The short fingertips of a wearable wooden hand are built up from four layers. The two outer ones carry the pivots. You design the inner layer, used twice in a tip and in two fingers, so 20,000 a year.

Count from the tip's front pivot, forward and up. Three 2 mm pins hold the stack together, at (14, 10.5), (21.5, 18) and (29, 25.5). The finger's two links enter between the outer layers and turn there, one on the front pivot and one on a heel pin at 10.7 mm back, 8.2 mm down. Their ends have radii of 4 and 4.2 mm, and the tip turns by about 60 degrees on the front link. The inner layers must leave them room.

The tip presses on things with about 4 N and shouldn't feel hollow. Built by hand, without glue.

Two inner layers have to fill the tip where it grips and be absent where the links turn. So this piece is a short finger of 4 mm birch plywood, laser cut, that covers the three pins and then stops.

It runs along the line of the pins, about 30 mm long. The front is round, with a 4.3 mm radius, and it widens to about 10.8 mm at the rearmost pin. The back is cut off square 5 mm behind that pin. This edge stays 12.3 mm from the front pivot, so the 4 mm end of the front link turns with about 8 mm to spare.

The three holes are drilled 1.9 mm, so they grip the toothpicks and the layers can't slide or rattle. Between the 4 mm outer layers, two cores make a solid pad about 16 mm wide. Both cores are the same piece, which saves a pupil from sorting lefts and rights.

CAD program (CadQuery, mm):

```python
"""Short tip core. The origin is the tip's front pivot; x runs rearward, so what lies forward is negative, and y runs up."""

from math import asin, atan2, cos, degrees, dist, radians, sin, tan
import cadquery as cq

PLY = 4
TIGHT = 1.9  # hole that grips a toothpick; drilled in a jig, as the laser pierces nothing under 0.7 x the thickness
HEEL = (10.7, -8.2)  # from a fingertip's front pivot to its heel pin
SHORT_TIP = ((-14, 10.5), (-21.5, 18), (-29, 25.5))


class Boss:  # a circle that a contour runs round; a hollow if r is negative
    def __init__(self, x, y, r):
        self.centre = (x, y)
        self.r = r


def polar(r, angle, about=(0, 0)):
    return about[0] + r * cos(radians(angle)), about[1] + r * sin(radians(angle))


def bearing(a, b):
    return degrees(atan2(b[1] - a[1], b[0] - a[0]))


def contour(*nodes):
    """A closed wire of lines and tangent arcs, counter-clockwise through corners (x, y), rounded corners (x, y, radius) and bosses."""
    rings = [n if isinstance(n, Boss) else Boss(n[0], n[1], 0) for n in nodes]
    ways = [
        bearing(a.centre, b.centre) - degrees(asin((b.r - a.r) / dist(a.centre, b.centre)))
        for a, b in zip(rings, rings[1:] + rings[:1])
    ]
    bends = []
    for k, (node, ring) in enumerate(zip(nodes, rings)):
        turn = (ways[k] - ways[k - 1]) % 360
        if not isinstance(node, Boss) and len(node) == 3:
            r = node[2] if turn < 180 else -node[2]
            ring = Boss(*polar(r, ways[k - 1] + 90, polar(-r * tan(radians(turn / 2)), ways[k - 1], node)), r)
        turn -= 360 * (ring.r < 0)
        bends.append([polar(ring.r, ways[k - 1] - 90 + turn * part, ring.centre) for part in (0, 0.5, 1)])
    outline = cq.Workplane("XY").moveTo(*bends[0][0])
    for bend, following in zip(bends, bends[1:] + bends[:1]):
        if dist(bend[0], bend[2]) > 1e-6:
            outline = outline.threePointArc(bend[1], bend[2])
        outline = outline.lineTo(*following[0])
    return outline.close()


pins = SHORT_TIP

slope = bearing(pins[2], pins[0])
rear = (
    cq.Workplane("XY")
    .box(50, 40, PLY, centered=(False, True, False))
    .rotate((0, 0, 0), (0, 0, 1), slope)
    .translate((*polar(5, slope, pins[0]), 0))
)

result = (
    contour(Boss(*pins[2], 4.3), (*polar(5.5, slope - 90, pins[0]), 12), Boss(*HEEL, 5.3), (*polar(5.3, slope + 90, pins[0]), 60))
    .pushPoints(pins)
    .circle(TIGHT / 2)
    .extrude(PLY)
    .cut(rear)
)
```
